Inside a robot fish's head, one carrier holds the fin servo, circuit board, battery tray and leak probe, and lifts out with them. Positions (y ahead, z up), mm, from the rear joint's axis at keel level; two a year.

- Hull seats, one plane: M5 (82.5,125.5), (144.5,125.5), (170,50.5); 6 mm dowels (93.5,125.5), (133.5,125.5).
- Servo: case 40.4 high, 20 wide, corner radius 1, centred (114,100.1), passing through; M4 ears (109 and 119, 75.35 and 124.85). Its gear meshes 22 from the fin shaft at (92,90); 2 N m. Lead leaves at (114,79.9) and returns through an 11 mm grommet for 3 mm sheet at (114,64).
- Fin shaft goes in afterwards with a 16 mm flange.
- M3: board (132.5,114), (132.5,66), (194.5,114), (186.5,66); tray (104,52), (142,52); probe (77,37).
- Keep metal from behind the aerial: y > 140, z = 73–107.
- Room: y = 68–202, z = 25–133, with the front corners cut off by the hull, from (158,25) to (202,71) and from (140,133) to (202,119); a bracket fills y < 79.5, z = 56–97.

Everything here bolts to one plane, so a flat plate is enough. I laser-cut it from 3.04 mm aluminium 5052, which suits the grommet and takes threads for the M3 and M4 screws.

The gear centres matter most. The servo's window is 20.1 mm wide, only 0.05 mm clear on each side in the direction of the fin shaft. One dowel has a 6.03 mm round hole. The other has a slot 1 mm longer, so the plate returns to its place without binding. The round hole is reamed, and slot and window are finished by milling. The M5 holes are 5.5 mm and only clamp.

A notch 17 mm high, open to the rear, lets the shaft's 16 mm flange pass. The rear edge stands at y = 84, clear of the bracket. A leg reaches below the bracket to carry the probe near the floor.

The front is cut away from z = 71.5 to 108.5, so no metal lies behind the aerial. A small notch in the window lets the servo's lead through.

CAD program (build123d, mm):

```python
"""Deck."""

from build123d import *

SLIP = 0.03  # a hole that slides over a dowel is reamed so much over size


def rounded(corners, radius):
    """Gives a radius to the corners that have none of their own."""
    return [(*corner, radius)[:3] for corner in corners]


HEAD_BROW = 140
PECTORAL_Y = 92
PECTORAL_Z = 90
KEEPER_FLANGE_D = 16
PIN_SLOT_PLAY = 1
DECK_X, DECK_T = 4, 3.04
ROOF_PAD_Z = 119
ROOF_PAD_BACK = 76
PLATE_HOLE = 5.5
SERVO_L = 40.4
SERVO_W = 20
SERVO_AXIS = 10.1
EAR_PITCH = 49.5
EAR_ACROSS = 10
SERVO_MID = SERVO_AXIS - SERVO_L / 2
EARS_X = (SERVO_MID - EAR_PITCH / 2, SERVO_MID + EAR_PITCH / 2)
EAR_HOLES = [(x, side * EAR_ACROSS / 2) for x in EARS_X for side in (-1, 1)]
SERVO_PLAY = 0.05
MODULE = 1
TEETH = 22
DECK_TOP, DECK_UNDER, DECK_BACK, DECK_FRONT, DECK_R = 132, 44, 84, 199, 3
DECK_BAY, DECK_LEG, DECK_NOTCH = (139, 71.5, 108.5), (72, 30, 54), KEEPER_FLANGE_D / 2 + 0.5  # clear of the aerial; for the probe; round the shaft
DECK_OUTLINE = rounded([
    (ROOF_PAD_BACK, DECK_TOP), (HEAD_BROW, DECK_TOP, 0), (DECK_FRONT, ROOF_PAD_Z), (DECK_FRONT, DECK_BAY[2]), (DECK_BAY[0], DECK_BAY[2]), DECK_BAY[:2],
    (192, DECK_BAY[1]), (192, 62.5), (174, DECK_UNDER), (DECK_BACK - 2, DECK_UNDER), (DECK_BACK - 2, DECK_LEG[1]), DECK_LEG[:2], DECK_LEG[::2], (DECK_BACK, DECK_LEG[2]),
    (DECK_BACK, PECTORAL_Z - DECK_NOTCH), (PECTORAL_Y + DECK_NOTCH, PECTORAL_Z - DECK_NOTCH, 8), (PECTORAL_Y + DECK_NOTCH, PECTORAL_Z + DECK_NOTCH, 8),
    (DECK_BACK, PECTORAL_Z + DECK_NOTCH), (DECK_BACK, ROOF_PAD_Z), (ROOF_PAD_BACK, ROOF_PAD_Z),
], DECK_R)
DECK_ROW = 125.5
DECK_SCREWS = [(82.5, DECK_ROW), (144.5, DECK_ROW), (170, 50.5)]
DECK_PINS = [(93.5, DECK_ROW), (133.5, DECK_ROW)]
DECK_PIN_D = 6
WINDOW, LEAD_NOTCH, LEAD_HOLE_D, LEAD_HOLE_Z = (SERVO_L + 0.6, SERVO_W + 2 * SERVO_PLAY, 1.3), (3.6, 4.4, 0.8), 11, 64
STANDOFF_L = 7
PACK_Y = 120
TRAY_Y = PACK_Y + 3
TRAY_SCREWS = [(TRAY_Y + side * 19, 52) for side in (-1, 1)]
PROBE_SCREW = (77, 37)
BOARD_Y = 163.5
BOARD_Z = 90
BOARD_HOLES = [(31, 24), (31, -24), (-31, 24), (-23, -24)]


def profile(corners):
    """A closed outline through corners (u, v, radius)."""
    with BuildSketch() as sketch:
        Polygon(*[corner[:2] for corner in corners], align=None)
        for radius in {corner[2] for corner in corners} - {0}:
            spots = [Vector(u, v) for u, v, r in corners if r == radius]
            fillet([v for v in sketch.vertices() if any((Vector(v) - spot).length < 1e-6 for spot in spots)], radius)
    face = sketch.face()
    return face if face.normal_at().Z > 0 else -face


def left(x, *spots):
    """Places (y, z) on a face at x that looks to the left."""
    return [Plane((x, y, z), x_dir=(0, 0, 1), z_dir=(-1, 0, 0)).location for y, z in spots]


PECTORAL_DRIVE = left(DECK_X, (PECTORAL_Y, PECTORAL_Z))[0]
PECTORAL_SERVO = PECTORAL_DRIVE * Location((0, MODULE * TEETH, 0), 180)
BOARD = Plane((DECK_X - STANDOFF_L, BOARD_Y, BOARD_Z), x_dir=(0, -1, 0), z_dir=(-1, 0, 0)).location
DECK_EARS, DECK_FEET = [PECTORAL_SERVO * Pos(*spot) for spot in EAR_HOLES], [BOARD * Pos(*spot, -STANDOFF_L) for spot in BOARD_HOLES]
DECK_M3 = DECK_FEET + left(DECK_X, *TRAY_SCREWS, PROBE_SCREW)


def deck_window(allowance=0):
    length, width, radius = WINDOW
    with BuildSketch() as window:
        with Locations((PECTORAL_Y + MODULE * TEETH, PECTORAL_Z - SERVO_MID)):
            RectangleRounded(width - 2 * allowance, length - 2 * allowance, radius)
    return window.face()


def deck_blank(allowance=0):
    """The servo's lead passes the notch as the case goes in, and comes back to the board through the round hole."""
    y = PECTORAL_Y + MODULE * TEETH
    with BuildSketch() as blank:
        add(profile(DECK_OUTLINE))
        add(deck_window(allowance), mode=Mode.SUBTRACT)
        with Locations((y, PECTORAL_Z - SERVO_AXIS)):
            RectangleRounded(*LEAD_NOTCH, rotation=90, mode=Mode.SUBTRACT)
        with Locations((y, LEAD_HOLE_Z)):
            Circle(LEAD_HOLE_D / 2, mode=Mode.SUBTRACT)
        with Locations(*DECK_SCREWS):
            Circle(PLATE_HOLE / 2, mode=Mode.SUBTRACT)
    return blank.face()


with BuildPart() as deck:
    with BuildSketch(Plane.YZ.offset(DECK_X)):
        add(deck_blank())
        with Locations(DECK_PINS[0]):
            Circle((DECK_PIN_D + SLIP) / 2, mode=Mode.SUBTRACT)
        with Locations(DECK_PINS[1]):
            SlotCenterToCenter(PIN_SLOT_PLAY, DECK_PIN_D + SLIP, mode=Mode.SUBTRACT)
    extrude(amount=DECK_T)
    with Locations(DECK_EARS):
        Hole(2)
    with Locations(DECK_M3):
        Hole(1.5)

result = deck.part
```
